The lifter needs a plate across the front of its head to carry the name; the lettering is put on afterwards.

It lies on the front flange of a painted steel roof, between two side walls 356 mm apart. Measured down from the roof's top edge, the flange is flat from 7 to 36 mm, and a removable cover starts just below it. Four M3 button-head screws hold the plate, heads 5.7 mm in diameter. Their threads are on a pattern 292 mm wide and 17 mm high, its centre 20 mm below the top edge and midway between the walls.

It carries no load, but it gets wiped with degreaser and scraped by slings. 200 a year.

Degreaser and scraping slings argue for bare stainless steel instead of a painted or printed sheet. It is 304, 0.91 mm thick, cut flat by laser with its holes in the same run.

The height follows from the flange. The screw pattern's centre lies 13 mm below the start of the flat, so a 26 mm plate just stays off the bend and ends 3 mm above the flange's lower edge, clear of the cover. It is 302 mm long, which puts each end 5 mm beyond the screws' axes. The screw heads stay inside the outline all round, by 1.6 mm at top and bottom.

The holes are 3.4 mm for M3, which leaves 0.2 mm all round for threads that lie slightly off. Corners have a 1.5 mm radius, so they don't catch a sleeve or a cloth.

The part in CadQuery (millimetres):

```python
"""Nameplate."""

import cadquery as cq

SIDES = (-1, 1)
GAUGE_20 = 0.91
NAMEPLATE = (302, 26)
NAMEPLATE_HOLES = (292, 17)


def corners(width, height, middle=(0, 0)):
    return [(middle[0] + a * width / 2, middle[1] + b * height / 2) for a in SIDES for b in SIDES]


size = NAMEPLATE
thickness = GAUGE_20
spots = corners(*NAMEPLATE_HOLES)
diameter = 3.4

label = (
    cq.Workplane("XY")
    .rect(*size)
    .extrude(thickness)
    .edges("|Z")
    .fillet(1.5)
    .cut(cq.Workplane("XY").pushPoints(spots).circle(diameter / 2).extrude(thickness))
)

result = label
```
